Behind a field robot hangs a crossbar that holds two soil looseners. The bar itself is to be designed; its clamps exist.

Datum: the middle of the bar, x across the robot.
- Hitch carriers strapped round the bar at x = ±364.5, made for 100 mm square with corners rounded 8 mm
- Loosener heads, for the same section, at x = -750 and 845; each takes 45 mm to either side
- An M12 bolt stands in the top face near each end
- Welded to the bar later: two lugs for the hitch's top link, on top at x = ±31, and a flat rail 130 mm wide and 8 mm thick along the underside
- Load: 150 kg at each head, tripled in bumps; 0.75 kN of soil drag at each head, 0.66 m below the bar's centre
- One fitter must be able to lift it: 25 kg at most
- Rain, mud, fertiliser dust
- Yearly need: 5

The clamps fix the outside at 100 mm square, which leaves wall and length. Soil drag pulls far below the bar and twists it, so it must be a closed tube.

The outer head hangs 480 mm beyond its hitch carrier: 1.47 kN × 0.48 m × 3 = 2.1 kN·m in bumps. With a 4 mm wall the section has 45 cm³, so the stress is 47 MPa. Twist adds about 7 MPa. A 5 mm wall isn't needed, and at 27 kg the bar would be too heavy for one fitter. With 4 mm it weighs 22 kg. The rail and the lugs add 16 kg, so once they are welded on the bar weighs 38 kg and takes two fitters or a hoist.

I take S355 tube, sawn square to 1,880 mm, so each end is at least 50 mm beyond the outermost head. The only machining is a 13 mm hole in the top wall, 35 mm from each end, for the M12 bolts. Powder coating follows after the fittings are welded on. It doesn't reach far into the tube, and open ends would let rain, mud and fertiliser dust in to the bare steel. So I close each end with a bought ribbed plug for 100 mm square tube with a 4 mm wall, pushed in after coating, once the M12 bolts are in. It is at most 20 mm deep, as the bolt's nut begins 25 mm from the end.

CAD program (FreeCAD, mm):

```python
"""Rear toolbar. It lies along z from its left end, with y up; the brief's x is z - 940."""

import FreeCAD as App
import Part
from FreeCAD import Vector

BAR = 100
BAR_WALL = 4
END_STOP = 35  # leaves room for an end plug 20 deep beside the bolt's nut
REAR_BAR_L = 1880


def rounded_bar(w, h, r, length):
    bar = Part.makeBox(w, h, length, Vector(-w / 2, -h / 2, 0))
    corners = [e for e in bar.Edges if e.BoundBox.ZLength > length / 2]
    return bar.makeFillet(r, corners)


def box_section(w, h, wall, length):
    outer = rounded_bar(w, h, 2 * wall, length)
    inner = rounded_bar(w - 2 * wall, h - 2 * wall, wall, length)
    return outer.cut(inner)


length = REAR_BAR_L

bar = box_section(BAR, BAR, BAR_WALL, length)
for z in (END_STOP, length - END_STOP):
    hole = Part.makeCylinder(13 / 2, 20, Vector(0, BAR / 2 - 10, z), Vector(0, 1, 0))
    bar = bar.cut(hole)

result = bar
Part.show(result)
```
